Design the piece that guides and clamps the sliding rod at the top of a desk telescope's column. We need 300 a year, for indoor use.

Take the column's top face as datum. The column is brass, 17.2 mm outside, with a 13.5 mm counterbore 6.5 mm deep. Your piece stays in it for good. The rod is 11.44 mm in diameter and must slide freely by hand. A stop screw on the rod comes down to 9.5 mm above the datum, so stay below that.

An M5 x 0.8 hand screw enters from the side and presses on the rod with up to 300 N. The clamped rod carries 45 N downward. At full height a 12.7 mm foot on the rod must stop against your lower end, 6 mm below the datum, under a 30 N pull.

The collar is a guide, a nut for the clamp screw and an end stop, so I make it as one turning in C360 brass. It is soft-soldered into the column. The 13.4 mm spigot leaves 0.05 mm of solder gap all round, and the 19 mm flange seats on the column's top face.

The 11.5 mm bore gives the rod 0.06 mm of play. It runs through flange and spigot, 15 mm in all, because a short guide would let the rod rock. A small lead-in opens its lower end to 12.2 mm. The 12.7 mm foot therefore catches a ring only 0.25 mm wide, about 10 mm² in area; 30 N puts 3 MPa on it.

The flange is 9 mm high, 0.5 mm below the stop screw. The M5 hole sits at mid-height with 2 mm of metal above and below, and has 3.75 mm of thread, nearly five pitches.

CAD program (OpenSCAD, mm):

```openscad
// Top collar.

$fn = 96;

COLLAR_D = 19;
COLLAR_L = 9;
SPIGOT_D = 13.5;
SPIGOT_L = 6;
ROD_D = 11.5;

spigot = SPIGOT_D - 0.1;  // soft-soldered into the column

// quarter arc about c, counterclockwise from angle a
function arc(c, r, a, steps = 12) =
    [for (i = [0 : steps]) c + r * [cos(a + 90 * i / steps), sin(a + 90 * i / steps)]];

module collar() {
    rotate_extrude()
        polygon(concat(
            // spigot
            arc([spigot / 2 - 0.3, 0.3 - SPIGOT_L], 0.3, -90),
            [[spigot / 2, 0]],
            // collar
            arc([COLLAR_D / 2 - 0.4, 0.4], 0.4, -90),
            arc([COLLAR_D / 2 - 0.6, COLLAR_L - 0.6], 0.6, 0),
            // rod bore, flared at the lower end
            [
                [ROD_D / 2, COLLAR_L],
                [ROD_D / 2, 0.6 - SPIGOT_L],
                [(ROD_D + 0.7) / 2, -SPIGOT_L]
            ]
        ));
}

difference() {
    collar();

    // radial hole through one side
    translate([0, 0, COLLAR_L / 2])
        rotate([0, 90, 0])
            cylinder(d = 5, h = COLLAR_D);
}
```
